We need the rear enclosure of a bench balance. It hides the transformer and the lifting rod, and together with two front posts it holds up the deck and the weighing system; allow 80 N.

Take x rearward and y from the centre line. The base's floor and the deck's underside are 216 mm apart. M4 screws come up through the base and down through the deck at x 210 and 300, y ±92. Once the deck is on, nobody can reach inside to hold a nut.

The chamber's back wall closes the front at x 172; its side flanges are 14 mm deep and lie at y ±103. Glass doors slide past outside, with their inner faces at y ±104.8. The base ends at x 350. The surface is visible and gets wiped down. Yearly need: 2,000.

Two sides and a rear make a U, so I fold it from one sheet of 1 mm DC01 steel. That needs no die of its own, and the sheet is stiff enough on edge for 80 N. It is 208 mm wide outside, which leaves 0.8 mm to each sliding door, and runs from x 172 to 346. The rear corners have an inside radius of 10 mm.

Along the top and bottom of each side a flange 114 mm long turns inward to meet the screws. Sheet of 1 mm can't hold an M4 thread, so the flanges have 5.4 mm holes for clinch nuts, which need no holding from inside. Short cuts at the ends of each flange let it bend without tearing the side.

The back wall's flanges fit between the sides and are spot welded there. Painting comes after welding.

CAD program (FreeCAD, mm):

```python
"""Housing."""

import FreeCAD as App
import Part
from FreeCAD import Vector

WIDTH = 230
BASE_Z = 24
BASE_H = 36
FLOOR_Z = BASE_Z + BASE_H
DECK_Z = 276
CHAMBER_H = DECK_Z - FLOOR_Z
HOUSING_X, HOUSING_END, HOUSING_Y, HOUSING_R, HOUSING_T = 172, 346, 104, 10, 1
HOUSING_SCREWS = [(x, y) for x in (210, 300) for y in (-92, 92)]

X, Y, Z = Vector(1, 0, 0), Vector(0, 1, 0), Vector(0, 0, 1)


def fillet_edges(box, radius, along, towards):
    """Fillet the edges of a box that run along one axis, on its far side towards another."""
    middle = box.CenterOfMass.dot(towards)
    edges = [
        e for e in box.Edges
        if abs(e.tangentAt(e.FirstParameter).dot(along)) > 0.99 and e.CenterOfMass.dot(towards) > middle
    ]
    return box.makeFillet(radius, edges)


side = HOUSING_Y - HOUSING_T / 2
start, length = 198, 114

housing = Part.makeBox(HOUSING_END - HOUSING_X, 2 * HOUSING_Y, CHAMBER_H, Vector(HOUSING_X, -HOUSING_Y, 0))
housing = fillet_edges(housing, HOUSING_R + HOUSING_T, Z, X)
inside = Part.makeBox(
    HOUSING_END - HOUSING_X - HOUSING_T,
    2 * (HOUSING_Y - HOUSING_T),
    CHAMBER_H,
    Vector(HOUSING_X, -(HOUSING_Y - HOUSING_T), 0),
)
inside = fillet_edges(inside, HOUSING_R, Z, X)
housing = housing.cut(inside)

# bend reliefs
for z in (0, CHAMBER_H):
    relief = Part.makeBox(length + 2.4, WIDTH, 5, Vector(start - 1.2, -WIDTH / 2, z - 2.5))
    housing = housing.cut(relief)

# screw flanges
flange_y = side - 19
flange = Part.makeBox(length, HOUSING_Y - flange_y, CHAMBER_H, Vector(start, flange_y, 0))
flange = fillet_edges(flange, 2 * HOUSING_T, X, Y)
flange_inside = Part.makeBox(
    length,
    HOUSING_Y - HOUSING_T - flange_y,
    CHAMBER_H - 2 * HOUSING_T,
    Vector(start, flange_y, HOUSING_T),
)
flange_inside = fillet_edges(flange_inside, HOUSING_T, X, Y)
flange = flange.cut(flange_inside)
housing = housing.multiFuse([flange, flange.mirror(Vector(0, 0, 0), Y)])

for x, y in HOUSING_SCREWS:
    housing = housing.cut(Part.makeCylinder(5.4 / 2, CHAMBER_H, Vector(x, y, 0)))

result = housing.removeSplitter()
Part.show(result)
```
